Design the left cover of a driverless truck's body, as one looks back along x: the side without the operating panel. 150 a year. Datum: the cover's front edge and the floor; x runs back, z up, in mm.

- The side ends at x 682 and turns a corner of 75 radius. The rear door begins 125 in from the side face.
- Below z 140, a scanner slot stays open.
- The roof's underside is at z 1,616 in front and falls at 25°.
- A flush door, open to the front edge, needs x 0 to 368, from z 335 up to a line that starts at 1,469 and falls at 25°.
- Stop button: hole 22.5 at (329, 1,408).
- Light bars, round-ended: 295 x 20 at (190, 234), level; 115 x 20 at (423, 1,364), along the slope.
- A scanner's display shows at z 195 on the corner, 27° round from the side; it needs 36 square.
- Fixings must not show. Hands touch all edges.

This is a large visible skin with little load, so I use 2 mm DC01, which rolls cleanly and takes powder coat well. At 150 a year the laser cuts the outline and every opening without tools.

Side and rear return are one sheet, with the 75 mm corner rolled in. No seam shows, and the corner stiffens the panel. The top is cut at 25° to meet the roof, and the bottom stops at 140 above the scanner slot.

The door's opening runs out through the front edge, so the panel is a C, with 18 mm radii at the opening's rear corners. The two arms this leaves in front bend easily, so they need fixings at the front edge. The button hole, two light slots and the display's 36 mm window are where the brief puts them.

All edges are broken by 0.4 mm, on both sides of the sheet. To break the outer ones alone would leave square edges inside, along the top, at the rear door and round the door's and lights' openings, and hands touch these too. A finger can enter the window, and the button hole until its button is fitted, so theirs are broken as well. The face has no screw holes: tabs welded inside take the fixings.

CAD program (FreeCAD, mm):

```python
"""Side panel far. The cover's front edge, the brief's x 0, lies at x 253 here; y runs from the truck's middle, with the outer face at y 400; z is from the floor."""

import math
import FreeCAD as App
import Part
from FreeCAD import Vector

RAIL_DEPTH = 120
OUTER_X = 193
HALF = 400
BODY_X = 250
REAR_X = 935
CORNER_R = 75
ROOF_Z = 1620
SLOPE = 25
SKIN = 2
SKIRT_Z = 140
PLINTH_TOP = 335
DOOR_BAY_X = 621
DOOR_BAY_TOP = 1470
REAR_DOOR_HALF = 275
KEY_AT, BUTTON_PITCH, BUTTON_HOLE = (339, 1521), 67, 22.5  # holes to IEC 60947-5-1
LOW_LIGHT_AT, LOW_LIGHT_L, HIGH_LIGHT_S, HIGH_LIGHT_L, LIGHT_W = (443, 234), 295, 372, 115, 20
PEEP, PEEP_Z, PEEP_ANGLE = 36, 195, 27
WALL_X = OUTER_X + RAIL_DEPTH / 2
EDGE_BREAK = 0.4  # cut edges that a hand can meet are broken at 45 degrees
X, Y, Z = Vector(1, 0, 0), Vector(0, 1, 0), Vector(0, 0, 1)
CORNER = Vector(REAR_X - CORNER_R, HALF - CORNER_R, 0)


def sin(degrees):
    return math.sin(math.radians(degrees))


def cos(degrees):
    return math.cos(math.radians(degrees))


def tan(degrees):
    return math.tan(math.radians(degrees))


def roof(x, below=0):
    """Height of the sloping top at x, or of a plane that lies so far below it."""
    return ROOF_Z - (x - BODY_X) * tan(SLOPE) - below / cos(SLOPE)


def on_strip(s):
    """(x, z) on the line of the controls, s from KEY_AT, where the other side's cover has its key switch."""
    return KEY_AT[0] + s * cos(SLOPE), KEY_AT[1] - s * sin(SLOPE)


def polygon(points):
    return Part.makePolygon(points + [points[0]])


def plate(corners):
    """A flat piece of the side's sheet with these (x, z) corners."""
    return Part.Face(polygon([Vector(x, HALF - SKIN, z) for x, z in corners])).extrude(Y * SKIN)


def door_bay(r):
    """The door's bay in a side panel; its front edge is the body's."""
    def top(x):
        return DOOR_BAY_TOP - (x - BODY_X) * tan(SLOPE)

    front, back, low = WALL_X, DOOR_BAY_X, PLINTH_TOP
    bay = plate([(front, low), (back, low), (back, top(back)), (front, top(front))])
    return bay.makeFillet(r, [e for e in bay.Edges if abs(e.CenterOfMass.x - back) < 0.01 and abs(e.Length - SKIN) < 0.01])


def slot(length, width, at, slope=0):
    """A slot through the side's sheet, centred at (x, z) and falling towards the rear by slope."""
    half, r = (length - width) / 2, width / 2
    wire = Part.Wire([
        Part.LineSegment(Vector(-half, 0, -r), Vector(half, 0, -r)).toShape(),
        Part.Arc(Vector(half, 0, -r), Vector(half + r, 0, 0), Vector(half, 0, r)).toShape(),
        Part.LineSegment(Vector(half, 0, r), Vector(-half, 0, r)).toShape(),
        Part.Arc(Vector(-half, 0, r), Vector(-half - r, 0, 0), Vector(-half, 0, -r)).toShape(),
    ])
    solid = Part.Face(wire).extrude(Y * SKIN)
    solid.Placement = App.Placement(Vector(at[0], HALF - SKIN, at[1]), App.Rotation(Y, slope))
    return solid


def corner_face(r):
    """The rear corner's face at radius r. Its top has the same height at each angle, whatever the radius."""
    def top(x):
        return roof(CORNER.x, SKIN) - (x - CORNER.x) * tan(SLOPE) * CORNER_R / r

    pie = Part.makeCylinder(r, ROOF_Z, CORNER + Z * SKIRT_Z, Z, 90)
    low, high, y = CORNER.x - 10, REAR_X + 10, CORNER.y - 10
    above = Part.Face(polygon([
        Vector(low, y, top(low)), Vector(high, y, top(high)), Vector(high, y, 2 * ROOF_Z), Vector(low, y, 2 * ROOF_Z),
    ])).extrude(Y * (CORNER_R + 20))
    return [f for f in pie.cut(above).Faces if isinstance(f.Surface, Part.Cylinder)][0]


def rear_corner():
    """The bent corner, with all edges square to the sheet."""
    def height(edge):
        return edge.CenterOfMass.z

    def end(way, top):
        a, b = CORNER + way * (CORNER_R - SKIN), CORNER + way * CORNER_R
        return Part.Face(polygon([a + Z * SKIRT_Z, b + Z * SKIRT_Z, b + Z * top, a + Z * top]))

    outer, inner = corner_face(CORNER_R), corner_face(CORNER_R - SKIN)
    top = Part.makeRuledSurface(max(outer.Edges, key=height), max(inner.Edges, key=height))
    base = CORNER + Z * SKIRT_Z
    bottom = Part.Face(Part.Wire([
        Part.LineSegment(base + X * (CORNER_R - SKIN), base + X * CORNER_R).toShape(),
        min(outer.Edges, key=height),
        Part.LineSegment(base + Y * CORNER_R, base + Y * (CORNER_R - SKIN)).toShape(),
        min(inner.Edges, key=height),
    ]))
    ends = [end(X, roof(REAR_X, SKIN)), end(Y, roof(CORNER.x, SKIN))]
    solid = Part.Solid(Part.Shell([outer, inner, top, bottom] + ends))

    half_angle = math.degrees(math.asin(PEEP / 2 / CORNER_R))
    window = Part.makeCylinder(CORNER_R + SKIN, PEEP, CORNER + Z * (PEEP_Z - PEEP / 2), Z, 2 * half_angle)
    window.rotate(CORNER, Z, 90 - PEEP_ANGLE - half_angle)
    return solid.cut(window)  # shows the scanner's display


def side_panel():
    wall = plate([(WALL_X, SKIRT_Z), (CORNER.x, SKIRT_Z), (CORNER.x, roof(CORNER.x, SKIN)), (WALL_X, roof(WALL_X, SKIN))])
    x, z = on_strip(4 * BUTTON_PITCH)
    for opening in (
        door_bay(18),
        Part.makeCylinder(BUTTON_HOLE / 2, SKIN, Vector(x, HALF - SKIN, z), Y),
        slot(LOW_LIGHT_L, LIGHT_W, LOW_LIGHT_AT),
        slot(HIGH_LIGHT_L, LIGHT_W, on_strip(HIGH_LIGHT_S), SLOPE),
    ):
        wall = wall.cut(opening)
    rear = Part.makeBox(SKIN, CORNER.y - REAR_DOOR_HALF, roof(REAR_X, SKIN) - SKIRT_Z, Vector(REAR_X - SKIN, REAR_DOOR_HALF, SKIRT_Z))
    return wall.multiFuse([rear_corner(), rear]).removeSplitter()


def lies_at(edge, way, distance):
    """Whether the edge lies in the plane across this way, so far from the origin."""
    points = [edge.CenterOfMass] + [v.Point for v in edge.Vertexes]
    return all(abs(p.dot(way) - distance) < 0.01 for p in points)


def is_cut_edge(edge):
    """Edges round the outermost faces, and the arcs of openings on the sheet's back. Small holes stay square here."""
    if len(edge.Vertexes) == 1 or lies_at(edge, X, CORNER.x) or lies_at(edge, Y, CORNER.y):
        return False
    if isinstance(edge.Curve, Part.Circle) and lies_at(edge, Y, HALF - SKIN):
        return True  # from its arcs, a chamfer runs on round the whole opening
    return any(lies_at(edge, way, d) for way, d in ((Y, HALF), (X, REAR_X), (X, WALL_X), (Z, SKIRT_Z)))


def wedge_at(at, into, out, deep=EDGE_BREAK):
    """Where a wedge crosses an edge: into runs along one face into the sheet, out leaves the sheet along the other, on which the wedge reaches so deep."""
    corners = [(2 * EDGE_BREAK, deep), (-EDGE_BREAK, -2 * deep), (-EDGE_BREAK, deep)]
    return polygon([at + into * u + out * v for u, v in corners])


def on_top(angle, past=0):
    """A wedge's place on the top's inner edge, so far round the corner from the side, and then so far straight on."""
    out = Vector(sin(angle), cos(angle), 0)
    at = CORNER + out * CORNER_R + out.cross(Z) * past
    return wedge_at(at - out * SKIN + Z * roof(at.x, SKIN), out, Z, EDGE_BREAK * math.hypot(1, tan(SLOPE) * cos(angle)))


# The top's inner edge has a kink of 0.6 degrees where the corner begins, which a chamfer can't pass.
# So a wedge cuts it, in steps of 3 degrees round the corner, and also the two edges that it meets at the rear door.
door_end, top = Vector(REAR_X - SKIN, REAR_DOOR_HALF, 0), roof(REAR_X, SKIN)
WEDGES = [
    [on_top(0, WALL_X - REAR_X + CORNER_R - 1), *(on_top(angle) for angle in range(0, 91, 3)), on_top(90, HALF - CORNER_R - REAR_DOOR_HALF + 1)],
    [wedge_at(door_end + Z * z, X, -Y) for z in (SKIRT_Z - 1, top + 1)],
    [wedge_at(door_end + Z * top + X * x, Y, Z) for x in (-1, SKIN + 1)],
]

panel = side_panel()
panel = panel.makeChamfer(EDGE_BREAK, [e for e in panel.Edges if is_cut_edge(e)])

corner = [f for f in panel.Faces if isinstance(f.Surface, Part.Cylinder) and f.Surface.Radius > CORNER_R - 2 * SKIN]
button_hole = [e for e in panel.Edges if len(e.Vertexes) == 1]  # small, but a finger can enter it
peep = [e for f in corner for w in f.Wires if not w.isSame(f.OuterWire) for e in w.Edges]
panel = panel.makeChamfer(EDGE_BREAK, button_hole + peep)

for wedge in WEDGES:
    panel = panel.cut(Part.makeLoft(wedge, True, True))

result = panel
Part.show(result)
```
